- Closes the rear of a robot joint's motor: holds the shaft's rear bearing and centres a brake. Datum: the rear face of the motor housing, z pointing to the brake.
- Housing: 66 mm outside, 50 mm bore. The windings end at z −2.5. The bore around the whole joint is 67 mm.
- Bearing 24 × 5 mm, z −3 to 2. Its outer ring must slide; a wave washer of 1 mm fitted height pushes it forward with 30 N.
- Brake: 66 mm body, seated at z 4.5. Its counter plate, 38 mm across and 1.5 mm thick, stands forward of that seat, backs the washer, and must be centred within 0.02 mm.
- Three M2.5 screws on a 58 mm circle pass from brake to housing.
- Motor leads in a 4.6 mm soft sleeve, 15.5 mm from the axis and, seen from the brake, 30° clockwise from one of the screws.
- Brake torque 0.9 N m; its heat must flow to the housing.
- 450 a year.

Bearing, housing and brake must share one axis, so their three seats belong on one turned part. Aluminium 6061-T6 machines cleanly and leads the brake's heat outward.

A 49.97 mm spigot centres the plate in the housing. It is 2 mm long, which leaves 0.5 mm to the windings. The flange behind it is 66 mm across and 4.5 mm thick, flush with housing and brake.

The bearing's bore is 24.01 mm, so the outer ring can slide under the washer's 30 N. The bearing reaches forward out of the plate, but 3.7 mm of its width lies on the cylindrical seat.

On the brake's side a 38.02 mm recess takes the counter plate with 0.02 mm of play. It is 1.6 mm deep for a 1.5 mm plate, so the brake seats on the flange and not on the recess's floor.

Three 2.9 mm holes pass the screws. The leads' hole is 4.5 mm, a light squeeze on the sleeve, and leaves about 1.2 mm of wall to the bearing's bore.

The part in build123d (millimetres):

```python
"""Large rear plate. z points to the brake, but starts at the joint's mouth: the housing's rear face, the brief's datum, lies at z = 46.5."""

import functools
import math
from types import SimpleNamespace
from build123d import *

CUT = Mode.SUBTRACT
DOWNWARD = (Align.CENTER, Align.CENTER, Align.MAX)
UPWARD = (Align.CENTER, Align.CENTER, Align.MIN)
CLEAR = {2.5: 2.9, 3: 3.4, 4: 4.5, 5: 5.5, 6: 6.6, 8: 9, 16: 17.5}
LEAD_IN = 0.5
UP = (0, 0, 1)
RIGHT = (1, 0, 0)
BACK = (0, 1, 0)


def facing(at, way, x_dir=None):
    """A place whose z points along way: where a screw's head bears, or a hole starts."""
    return Location(Plane(at, x_dir=x_dir or (BACK if way[0] else RIGHT), z_dir=way))


def polar(r, angle):
    return r * math.cos(math.radians(angle)), r * math.sin(math.radians(angle))


def on_circle(d, angles, z=0, way=UP):
    return [facing((*polar(d / 2, a), z), way) for a in angles]


def rod(d, z0, z1, at=Location(), mode=Mode.ADD):
    with Locations(at * Pos(0, 0, min(z0, z1))):
        Cylinder(d / 2, abs(z1 - z0), align=UPWARD, mode=mode)


def outline(points, plane=Plane.XY):
    """A sketch through corners (u, v), or (u, v, radius) where one is rounded."""
    with BuildSketch(plane) as sketch:
        with BuildLine():
            Polyline(*[p[:2] for p in points], close=True)
        make_face()
        for u, v, r in (p for p in points if len(p) == 3):
            fillet(sketch.vertices().sort_by_distance((u, v, 0))[0], r)
    return sketch.sketch


def turned(profile, at=Location(), mode=Mode.ADD):
    """Revolves a profile of (diameter, z) or (diameter, z, radius) about the z axis of a place."""
    plane = Plane(at)
    revolve(outline([(p[0] / 2, *p[1:]) for p in profile], Plane(plane.origin, x_dir=plane.x_dir, z_dir=-plane.y_dir)), Axis(plane.origin, plane.z_dir), mode=mode)


def drill(places, d, depth, start=0):
    with Locations(*[p * Pos(0, 0, -start) for p in places]):
        Cylinder(d / 2, depth, align=DOWNWARD, mode=CUT)


LARGE = SimpleNamespace(name="Large", barrel=96, ring=80, output=60, flexspline=42, body=66, stator=50, rotor=29,
                        mount_circle=74, mount_angles=(30, 90, 150, 210, 270, 330), hold_angles=(0, 180),
                        output_circle=50, output_angles=(30, 90, 150, 210, 270, 330), output_screw=4, output_length=14,
                        plate_circle=58, rated=28, peak=37)
SMALL = SimpleNamespace(name="Small", barrel=76, ring=62, output=46, flexspline=28, body=50, stator=38, rotor=23,
                        mount_circle=56, mount_angles=(45, 135, 225, 315), hold_angles=(0, 180),
                        output_circle=40, output_angles=(45, 135, 225, 315), output_screw=3, output_length=12,
                        plate_circle=44, rated=5, peak=11)
BEARING_D = 24
BEARING_W = 5
FLOATING_SEAT = 24.01
REAR_BEARING_Z = 43.5
PRELOAD_H = 1
PRELOAD_Z = REAR_BEARING_Z + BEARING_W
CENTRING_PLAY = 0.02
SPIGOT_Z = 44.5
HOUSING_END_Z = 46.5
BRAKE_Z = 51
COUNTER_PLATE_Z = PRELOAD_Z + PRELOAD_H
COUNTER_PLATE_D = 38
PLATE_ANGLES = (0, 120, 240)
PLATE_HEAD_Z = 55
LEAD_AT = (0, 15.5)
LEAD_WAY = 4.5
SLIP = 0.03


def plate_screws(size):
    return on_circle(size.plate_circle, PLATE_ANGLES, PLATE_HEAD_Z)


def rear_plate_profile(size):
    spigot, recess = size.stator - SLIP, COUNTER_PLATE_D + CENTRING_PLAY
    return [(BEARING_D + 0.6, SPIGOT_Z), (spigot - 1, SPIGOT_Z), (spigot, SPIGOT_Z + LEAD_IN), (spigot, HOUSING_END_Z), (size.body, HOUSING_END_Z), (size.body, BRAKE_Z - 0.3), (size.body - 0.6, BRAKE_Z),
            (recess + 0.6, BRAKE_Z), (recess, BRAKE_Z - 0.3), (recess, COUNTER_PLATE_Z - 0.1), (FLOATING_SEAT, COUNTER_PLATE_Z - 0.1), (FLOATING_SEAT, SPIGOT_Z + 0.3)]


@functools.cache
def make_rear_plate(large):
    size = LARGE if large else SMALL
    with BuildPart() as part:
        turned(rear_plate_profile(size))
        drill(plate_screws(size), CLEAR[2.5], PLATE_HEAD_Z - HOUSING_END_Z)
        rod(LEAD_WAY, SPIGOT_Z, BRAKE_Z, Pos(LEAD_AT), CUT)
    return part.part


result = make_rear_plate(True)
```
